One of a pair, this plate carries the left side of a spot welding gun from an upright adapter plate 192 mm high. Lengths are from the adapter's face, heights from the coupling's axis. Adapter screws, M10, arrive at heights -60, 0 and 60 and reach in 21 mm; 10 mm dowels at ±30 reach in 15 mm. All lie 11 mm outside the gun's flat side face. That face has M10 threads, 22 mm deep, at 162, 348, 383 and 418 mm and 10 mm dowels at 315 and 453 mm, all at height -11. From 300 to 468 mm it reaches up to height 8. The plate's share of the rated load is 2.75 kN, acting 530 mm out. Fitters lift the gun by it with a 22 mm shackle pin, and hoses run close outside, so nothing should project there. 200 a year.

The holes lie in one face and one end, so this is a flat plate, milled from 6061. The end screws set its thickness: at 22 mm, an M10 thread in the edge keeps 6 mm of metal on each side. The gun screws' heads then sink 11 mm, flush for the hoses, with 11 mm left under them.

The profile follows the bending moment. It is 192 mm high at the adapter, 90 mm in the middle and 57 mm at the tail. Where it first narrows to 90 mm, 275 mm out, the stress is 2,750 × 255/29,700 = 24 MPa.

The gun dowel at 315 mm has a round hole and locates the gun. The one at 453 mm has a slot and only stops it turning, so pitch errors do no harm. A 26 mm hole takes the shackle pin. It needs 16 mm of metal above it, which under the 90 mm profile's edge, at height 44, would put its centre at 15. The eye of a lifted shackle, about 46 mm across, would then reach down to -6, while the gun's face behind it stands up to 8. So the hole's centre is at height 36, where the eye reaches down only to 15 and clears the face by 7 mm. Round the hole the upper edge rises to 65, which keeps at least 16 mm of metal all round its upper half. The right plate's designer is asked for the same hole and edge, so that the gun hangs level from side to side. The outer edges have a 1 mm chamfer.

The part in CadQuery (millimetres):

```python
"""Left side plate. x runs from the coupling's mating plane, so the adapter's face is at x = 70; y is the height, and the face toward the gun lies on z = 0."""

import math
import cadquery as cq

M10_D, M10_PITCH, M10_CORE = 10, 1.5, 8.5
JIG_POINT = 118  # of the drills used in jigs
LEAD = 0.5  # lead-in at the mouths of bores
BREAK = 0.3  # the edges of discs and plates that a hand meets are broken by so much
SLIP = 0.05
DOWEL_FLOAT = 0.4  # in its slot a dowel has SLIP of play across, and so much each way along
TOOL_T = 50
M10_CLEAR = 11
DOWEL_D = 10
ADAPTER_H = 192
ADAPTER_T = 20
PLATE_T, PLATE_CHAMFER = 22, 1
PLATE_Y = TOOL_T + ADAPTER_T
PLATE_OUTLINE = ((PLATE_Y, -ADAPTER_H / 2, 0), (150, -ADAPTER_H / 2, 20), (345, -46, 20), (548, -46, 10), (548, 11, 3), (472, 11, 11), (472, 65, 20), (424, 65, 20), (403, 44, 20),
                 (345, 44, 20), (298, 57, 20), (157, 57, 12), (157, ADAPTER_H / 2, 10), (PLATE_Y, ADAPTER_H / 2, 0))  # length from the mating plane, height, corner radius
PLATE_END_SCREWS, PLATE_END_TAP, PLATE_END_DOWELS, PLATE_DOWEL_DEPTH = (-60, 0, 60), 24, (-30, 30), 15
GUN_SCREW_Z, GUN_SCREWS, GUN_DOWELS, LIFT_HOLE, LIFT_HOLE_D = -11, (232, 418, 453, 488), (385, 523), (441, 36), 26  # so high that the shackle's eye clears the gun's face, which ends at height 8
M10_HEAD_BORE, M10_HEAD_DEPTH = 17.5, 11
MOUTH_REACH = 15  # half the side of a square that holds the mouth of any one bore


def point_length(d, angle):
    return d / 2 / math.tan(math.radians(angle / 2))


def tap_drill_depth(pitch, tap):
    return tap + math.ceil(3 * pitch)


def end_hole(y, *steps, lead=0):
    """A stepped hole of (diameter, depth) into the plate's end, at height y."""
    profile, top = [(0, 0), (0, steps[0][0] / 2 + lead)], lead
    for d, depth in steps:
        profile += [(top, d / 2), (depth, d / 2)]
        top = depth
    profile.append((top + point_length(steps[-1][0], JIG_POINT), 0))
    return (
        cq.Workplane("XY", origin=(PLATE_Y, y, -PLATE_T / 2))
        .polyline(list(dict.fromkeys(profile)))
        .close()
        .revolve(360, (0, 0, 0), (1, 0, 0))
    )


def lead_in(body, faces, places, size):
    """Chamfers the mouths of the bores at these places."""
    for x, y in places:
        mouth = cq.selectors.BoxSelector(
            (x - MOUTH_REACH, y - MOUTH_REACH, -PLATE_T - 1),
            (x + MOUTH_REACH, y + MOUTH_REACH, 1),
            boundingbox=True,
        )
        body = body.faces(faces).edges(mouth).chamfer(size)
    return body


gun_screws = [(x, GUN_SCREW_Z) for x in GUN_SCREWS]
gun_dowel_hole, gun_dowel_slot = ((x, GUN_SCREW_Z) for x in GUN_DOWELS)  # the hole locates the gun, and the slot only keeps it from turning

plate = cq.Workplane("XY").polyline([p[:2] for p in PLATE_OUTLINE]).close().extrude(-PLATE_T)
for x, y, r in PLATE_OUTLINE:
    if r:
        plate = plate.edges("|Z").edges(cq.selectors.NearestToPointSelector((x, y, -PLATE_T / 2))).fillet(r)
plate = plate.faces("<Z").edges().chamfer(PLATE_CHAMFER)
plate = plate.faces(">Z").edges().chamfer(BREAK)

# screws to the gun, with their heads sunk in the outer face
plate = plate.cut(cq.Workplane("XY").pushPoints(gun_screws).circle(M10_CLEAR / 2).extrude(-PLATE_T))
plate = plate.cut(
    cq.Workplane("XY", origin=(0, 0, -PLATE_T)).pushPoints(gun_screws).circle(M10_HEAD_BORE / 2).extrude(M10_HEAD_DEPTH)
)
plate = lead_in(plate, "<Z", gun_screws, BREAK)

# dowel hole, lifting hole and dowel slot
for place, d in ((gun_dowel_hole, DOWEL_D), (LIFT_HOLE, LIFT_HOLE_D)):
    plate = plate.cut(cq.Workplane("XY").pushPoints([place]).circle(d / 2).extrude(-PLATE_T))
plate = plate.cut(
    cq.Workplane("XY")
    .pushPoints([gun_dowel_slot])
    .slot2D(2 * DOWEL_FLOAT + DOWEL_D + SLIP, DOWEL_D + SLIP)
    .extrude(-PLATE_T)
)
plate = lead_in(plate, "<Z or >Z", [gun_dowel_hole, LIFT_HOLE, gun_dowel_slot], LEAD)

# tapped holes and dowel holes in the end toward the adapter
for y in PLATE_END_SCREWS:
    plate = plate.cut(end_hole(y, (M10_D, PLATE_END_TAP), (M10_CORE, tap_drill_depth(M10_PITCH, PLATE_END_TAP))))
for y in PLATE_END_DOWELS:
    plate = plate.cut(end_hole(y, (DOWEL_D, PLATE_DOWEL_DEPTH), lead=LEAD))

result = plate
```
